- Keeps the radiant heat of a 2 kW halogen lamp off the lampholder's terminals and the leads that loop up to them.
- Datum: the filament; x to the side, y to the rear, z up.
- Support: an upright steel post, 40 mm wide, front face at y = 61.6, with two 4.1 mm holes at x = ±12, z = −108.
- Lampholder: top at z = −127. Terminals reach y = 26 at z = −139.
- Leads: loop below z = −135, out to x = −75, between y = 26 and 84.
- Lamp base: reaches y = 16.5 up to z = −89, and must lift out freely.
- A reflector's lower edge is at z = −55.
- Room to the sides: x = ±84.
- Everything here moves together; the shield carries only itself.
- 1,500 a year.

The shield should send heat back, not soak it up, so it is bare 5052 aluminium. It is 1 mm thick, cut flat and bent once on a 1.5 mm radius.

The level part lies at z = −121, which leaves 5.5 mm of air over the lampholder. Its front edge is at y = 19, 2.5 mm behind the lamp's base, so the lamp lifts past it and only a narrow gap faces the terminals. It runs back to the post, and its shadow covers the leads behind.

The width is 150 mm because the leads loop out to x = −75; it still clears the 84 mm limit. The rear edge turns up 22 mm against the post's front face, where two rivets hold it. The upstand ends at z = −99, well below the reflector.

CAD program (FreeCAD, mm):

```python
"""Heat shield."""

from math import sqrt

import FreeCAD as App
import Part
from FreeCAD import Vector

SHADE_T, SHADE_R, SHADE_W, SHADE_FRONT, SHADE_Z, SHADE_RIVETS = 1, 1.5, 150, 19, -121, [(-12, -108), (12, -108)]  # heat shield over terminals and leads
MIRROR_R = 62
MIRROR_FLAT = 24
MIRROR_T = 0.8
MIRROR_DEPTH = sqrt(MIRROR_R**2 - (MIRROR_FLAT / 2) ** 2)
POST_Y = MIRROR_DEPTH + MIRROR_T
SHADE = [
    (SHADE_FRONT, SHADE_Z - SHADE_T / 2),
    (POST_Y, SHADE_Z - SHADE_T / 2),
    (POST_Y, SHADE_Z + 22),
    (POST_Y - SHADE_T, SHADE_Z + 22),
    (POST_Y - SHADE_T, SHADE_Z + SHADE_T / 2),
    (SHADE_FRONT, SHADE_Z + SHADE_T / 2),
]


def nearest_edge(shape, point):
    return min(shape.Edges, key=lambda e: e.CenterOfMass.distanceToPoint(point))


profile = Part.makePolygon([Vector(-SHADE_W / 2, y, z) for y, z in SHADE + SHADE[:1]])
shade = Part.Face(profile).extrude(Vector(SHADE_W, 0, 0))

outer_bend = nearest_edge(shade, Vector(0, POST_Y, SHADE_Z - SHADE_T / 2))
shade = shade.makeFillet(SHADE_R + SHADE_T, [outer_bend])
inner_bend = nearest_edge(shade, Vector(0, POST_Y - SHADE_T, SHADE_Z + SHADE_T / 2))
shade = shade.makeFillet(SHADE_R, [inner_bend])

rivet_holes = [
    Part.makeCylinder(2.05, 2 * POST_Y, Vector(x, 0, z), Vector(0, 1, 0))
    for x, z in SHADE_RIVETS
]
shade = shade.cut(rivet_holes)

result = shade
Part.show(result)
```
